Two belt stages turn a robot's tool, and this piece carries the shaft between them together with the first stage's motor. Origin: the shaft's axis at the frame's top face. M4 posts stand at x = −61.4 and 14.6, y = ±52, and the piece must slide 5 mm along x to tighten the second belt, past cover bosses 12.6 mm across at x = −89.4, y = ±57, and short of another motor's mount, whose front is at x = −84.6; another drive's belt passes under it along x, 9 mm high, its two runs 21 to 27 mm off the middle beside the shaft. Two 6001 bearings sit at 2 to 10 and 16.6 to 24.6 mm, under a wave washer 1.4 mm high; the motor's mount stands at 19.5 mm on M4 screws 15 mm fore and aft of x = −59.5, y = ±36, with an 18 mm hub hanging 5.4 mm below; belts pull 290 N forward at −13 mm and 80 N back at 26.5 mm, the latter on a pulley 85 mm across, a bell that reaches down over the bearings to 21 mm, 60 mm wide inside and with its roof at 31.5 mm, and 1,000 are needed a year.

A foreign belt runs through the middle of the place, so the piece is a bridge. A channel 62 mm wide and 12 mm high leaves 3 mm above that belt. The bearing boss, 34 mm wide, stands between its two runs with at least 4 mm free on each side.

It is milled from one block of aluminium 6061-T6, as both bearings need one straight bore. This is 28 H7, cut from above down to a 2 mm lip with a 24 mm opening; a plate on two M4 threads closes it.

The motor's mount stands on the bridge's own deck, over 12 mm side walls that hold its M4 threads. So the first belt keeps its tension when the bridge slides. A 34 mm window gives the hanging hub 8 mm all round.

The feet are 6 mm thick and 117 mm wide, with slots for 5 mm of travel. Their rear corners are cut off by 12 mm; square ones would meet the cover's bosses at the end of the slots. There the rear end would also meet the other motor's mount: in mid-slot, where the belt is taut, it is 2.6 mm away, but M4 screws in 5 mm slots let the bridge back by 3 mm. Even the needed 2.5 mm leaves only 0.1 mm, and a milled length may be 0.3 mm off, so the full travel is not sure. The rear end must be cut back by 2 mm, to x = −80; this leaves 2.1 mm after those 2.5 mm, and 3.5 mm of metal behind the deck's rear threads.

CAD program (CadQuery, mm):

```python
"""Countershaft housing. A bridge over the lift belt. The roll motor stands on its deck, so the first stage keeps its tension when the bridge is moved or lifted off. The frame's top face, on which the feet stand, is at z = 3."""

import math
import cadquery as cq

OUTER_LENGTH = 275
THREAD = {3: 7.5, 4: 9, 5: 11}  # usual length of a blind thread
PITCH = {2: 0.4, 3: 0.5, 4: 0.7, 5: 0.8, 6: 1, 8: 1.25}
LEAD_IN = 0.5  # chamfer on pilots and seats
FRAME_TOP = 3
POST_Y = 52
BRIDGE_POSTS_X = (128, 204)
FRAME_THREAD = 12
ROLL_BELT = dict(pitch=5, width=15, teeth=65, large=44, small=15, z=-10)
MOTOR_BELT = dict(pitch=3, width=9, teeth=103, large=90, small=26, z=29.5)
SLOT_TRAVEL, SLOT_W, MOUNT_FOOT_T = 5, 5, 6  # each mount slides on four screws to tighten its belt
SADDLE_FEET = 86
SADDLE_SCREWS = [(x, y) for x in (-15, 15) for y in (-36, 36)]
BRIDGE_REAR, BRIDGE_DECK, BRIDGE_TOP, BRIDGE_CHANNEL, BRIDGE_CHANNEL_TOP, BRIDGE_FEET, BRIDGE_WINDOW = -82, 22.5, 29, 62, 15, 117, 34
BRIDGE_CORNER = 12  # cut off the rear of each foot, which slides past a boss of the cover
BOSS_L, BOSS_W, BOSS_R, RETAINER_PITCH = 46, 34, 10, 37  # round the countershaft's bearings
BEARING_D = 28
BEARING_LIP = 2
BEARING_CLEAR = 24


def circle_of(pcd, angles, x=0):
    """Points on a bolt circle."""
    return [(x + pcd / 2 * math.cos(math.radians(a)), pcd / 2 * math.sin(math.radians(a))) for a in angles]


def pitch_radius(belt, wheel):
    return belt[wheel] * belt["pitch"] / (2 * math.pi)


def centres(belt):
    """The distance between the pulleys at which the belt is taut."""
    large, small = pitch_radius(belt, "large"), pitch_radius(belt, "small")
    distance = belt["teeth"] * belt["pitch"] / 2
    for _ in range(30):
        lean = math.asin((large - small) / distance)
        distance = (belt["teeth"] * belt["pitch"] - large * (math.pi + 2 * lean) - small * (math.pi - 2 * lean)) / (2 * math.cos(lean))
    return distance


COUNTER_X = OUTER_LENGTH - centres(ROLL_BELT)
ROLL_X = COUNTER_X - centres(MOTOR_BELT)
BRIDGE_POSTS = [(x, s * POST_Y) for x in BRIDGE_POSTS_X for s in (-1, 1)]
BRIDGE_SLOTS = [(x - COUNTER_X, y) for x, y in BRIDGE_POSTS]
DECK_THREADS = [(ROLL_X - COUNTER_X + x, y) for x, y in SADDLE_SCREWS]


def tan(degrees):
    return math.tan(math.radians(degrees))


def drill_depth(d, thread):
    """How deep the tap drill goes for a blind thread of that length."""
    return thread + 2 * PITCH[d]


def tapped(d, thread=None):
    """A blind tapped hole, from z = 0 down: the thread at its major diameter, then the tap drill's end and point."""
    thread = thread or THREAD[d]
    core, depth = (d - PITCH[d]) / 2, drill_depth(d, thread)
    profile = [(0, 0), (d / 2, 0), (d / 2, -thread), (core, -thread), (core, -depth), (0, -depth - core * tan(20))]
    return cq.Workplane("XZ").polyline(profile).close().revolve(360, (0, 0, 0), (0, 1, 0))


def slots(screws):
    """The four slots in which a mount slides to tighten its belt."""
    return cq.Workplane("XY").pushPoints(screws).slot2D(SLOT_TRAVEL + SLOT_W, SLOT_W)


def bearing_boss():
    return (
        cq.Workplane("XY", origin=(0, 0, FRAME_TOP))
        .rect(BOSS_L, BOSS_W)
        .extrude(BRIDGE_TOP - FRAME_TOP)
        .edges("|Z")
        .fillet(BOSS_R)
    )


def from_rear(width, height):
    """A block on the frame, from the bridge's rear to its front."""
    return cq.Workplane("XY", origin=(BRIDGE_REAR, 0, FRAME_TOP)).box(
        BOSS_L / 2 - BRIDGE_REAR, width, height, centered=(False, True, False)
    )


window = (
    cq.Workplane("XY", origin=(ROLL_X - COUNTER_X, 0, BRIDGE_CHANNEL_TOP))
    .circle(BRIDGE_WINDOW / 2)
    .extrude(BRIDGE_DECK - BRIDGE_CHANNEL_TOP)
)

bridge = (
    from_rear(BRIDGE_FEET, MOUNT_FOOT_T)
    .edges("|Z and <X")
    .chamfer(BRIDGE_CORNER)
    .union(from_rear(SADDLE_FEET, BRIDGE_DECK - FRAME_TOP))
    .cut(from_rear(BRIDGE_CHANNEL, BRIDGE_CHANNEL_TOP - FRAME_TOP))
    .union(bearing_boss())
    .cut(slots(BRIDGE_SLOTS).extrude(BRIDGE_TOP))
    .cut(window)
)

# the bearing seat, with its lead-in
bridge = (
    bridge.faces(">Z")
    .workplane(origin=(0, 0, 0))
    .cboreHole(BEARING_CLEAR, BEARING_D, BRIDGE_TOP - FRAME_TOP - BEARING_LIP)
    .faces(">Z")
    .edges(cq.selectors.RadiusNthSelector(-1))
    .chamfer(LEAD_IN)
)

for x, y in circle_of(RETAINER_PITCH, (0, 180)):
    bridge = bridge.cut(tapped(4).translate((x, y, BRIDGE_TOP)))
for x, y in DECK_THREADS:
    bridge = bridge.cut(tapped(4, FRAME_THREAD).translate((x, y, BRIDGE_DECK)))

result = bridge
```
